- Damps noise between the double side walls of a granulator's hopper. Two per machine, 400 a year.
- Datum: x from the middle, y from the rotor axis, z from the floor.
- The gap runs from x 154 to 201 on each side. The panel lies against the inner wall.
- It goes in after painting, through a hatch in the rear slope. The hatch reaches to x ±183 and runs from y 251, z 842 to y 557, z 1,280.
- The inner wall's rear edge is a weld along the line from y 187, z 803 to y 525, z 1,286. Its upper front edge is one along the line from y −458, z 1,244 to y 12, z 1,527. Keep 25 clear of both.
- Cable tubes cross the left gap up to z 850. Controls fill the gap ahead of y −283, below z 1,150.
- Dry, indoors, constant shaking.

The hatch decides both thickness and outline. It uncovers only 29 mm of the gap, from x 154 to 183, so I use 25 mm foam. That goes in with 4 to spare, so the glue on its face isn't wiped off on the way, and it leaves 22 beside it in the gap.

For the outline I choose one direction of entry, forward and 15° upward. The panel's upper and lower edges run parallel to it, 484 apart. Seen that way the hatch is 502 high, so the panel slides straight in without being folded.

The rear edge follows the sloping weld, 29 away. The upper front edge stays nearly 60 from the other weld. The lowest corner, at z 865, is above the cable tubes, and the lower front edge stops at y −120, well behind the controls.

Knife cutting from sheet needs no tool, and the same piece, turned over, fits the other side.

CAD program (OpenSCAD, mm):

```openscad
// Lining. y and z are the machine's; x starts at the panel's own face, not at the machine's middle.

$fn = 96;

LINING_T = 25;
LINING = [[-120, 950], [195, 865], [480, 1272], [480, 1290], [-38, 1429], [-330, 1252], [-120, 1160]];

// Extrudes a sketch along X; it is drawn in (y, z).
module pad_x(start, end) {
    translate([start, 0, 0])
        rotate([90, 0, 90])
            linear_extrude(height = end - start)
                children();
}

pad_x(0, LINING_T)
    polygon(LINING);
```
